In each leg of a 60 kg walking robot, a motor turns the nut of a screw that pulls on the shin. This part holds motor and nut, and swings between the thigh's two cheeks. Forty are needed a year.

Positions are along the screw, from the swing axis; "front" is toward the shin.
- Swing axis: two hardened pins, 8 mm in diameter and 20 long. The cheeks are 76 mm apart, and a bush flange of 1 mm lies on each.
- Thrust bearing pair 25 × 37 × 14, its front face 48 mm ahead. A 31 mm lock ring turns in front of it.
- Motor stator, 50 mm in diameter, core from 5 to 27 mm ahead.
- Thrust sleeve, 50 mm in diameter, glued in from 27 to 34 mm ahead. It holds the bearing's outer rings from behind, and the stator stops on it.
- Rear lid: 50 mm spigot, seat 10.5 mm behind, three M2.5 screws on a 55 mm circle.
- Load: 3.7 kN peak, pulling the nut forward.
- Indoors, under a cover.

Nearly everything here is concentric, so I turn it from 7075-T6 bar and mill only the swing bosses. The 50 mm stator bore and the 37 mm bearing seat open to the rear, so one chucking can keep them in line.

A 2 mm lip with a 33 mm opening stops the bearing and clears the lock ring by 1 mm all round. At 3.7 kN it is sheared over π × 37 × 2 = 232 mm², which is 16 MPa.

A 76 mm collar is left at the swing axis and milled to flats 73.8 mm apart. That leaves 0.1 mm to each bush flange. The pin holes are reamed 0.02 mm under 8 mm for a press fit, in one pass through both bosses. Each pin bears on 11.9 mm of metal: 1,850 N / (8 × 11.9) = 19 MPa. The holes end 1 mm behind the stator core.

The rear wall is 5 mm thick, with the M2.5 threads in its middle.

CAD program (CadQuery, mm):

```python
"""Knee drive housing. The screw runs along z, with +z toward the shin; z = 0 is the front face, 50 mm ahead of the swing axis, which runs along x."""

import cadquery as cq

PITCH = {2.5: 0.45}
LEAD_IN = 0.4
TIGHT = 0.02
SHIELD_T = 6

od = 60
motor_d = 50
rear_pcd = 55
z_shield = -57.5
z_trunnion = -50
flat = 36.9
collar = 76

THRUST = (25, 37, 14)  # a pair of angular contact bearings 71805

back = z_shield - SHIELD_T / 2
profile = [
    (33 / 2, 0),
    (od / 2 - 6, 0),
    (od / 2, -14),
    (od / 2, z_trunnion + 8),
    (collar / 2, z_trunnion + 8),
    (collar / 2, z_trunnion - 8),
    (od / 2, z_trunnion - 8),
    (od / 2, back + LEAD_IN),
    (od / 2 - LEAD_IN, back),
    (motor_d / 2 + LEAD_IN, back),
    (motor_d / 2, back + LEAD_IN),
    (motor_d / 2, -16),
    (THRUST[1] / 2 + LEAD_IN, -16),
    (THRUST[1] / 2, -16 + LEAD_IN),
    (THRUST[1] / 2, -2),
    (33 / 2, -2),
]
round_blank = cq.Workplane("XZ").polyline(profile).close().revolve(360, (0, 0), (0, 1))

housing = round_blank.intersect(
    cq.Workplane("XY", origin=(0, 0, back)).rect(2 * flat, od + 1).extrude(-back)
)

trunnions = (
    cq.Workplane("YZ", origin=(0, 0, z_trunnion))
    .circle((8 - TIGHT) / 2)
    .extrude(flat + 1, both=True)
)

# Blind threads that run 1.5 pitches past the screw's tip.
m = 2.5
depth = round(5 + 1.5 * PITCH[m] + 0.1, 1)
rear = cq.Workplane("XY", origin=(0, 0, back)).polarArray(rear_pcd / 2, 90, 360, 3)
rear_threads = rear.circle(m / 2).extrude(depth)
cores = (
    cq.Workplane("XY", origin=(0, 0, back))
    .polarArray(rear_pcd / 2, 90, 360, 3)
    .circle((m - PITCH[m]) / 2)
    .extrude(depth + 2 * PITCH[m])
)

result = housing.cut(trunnions).cut(rear_threads).cut(cores)
```
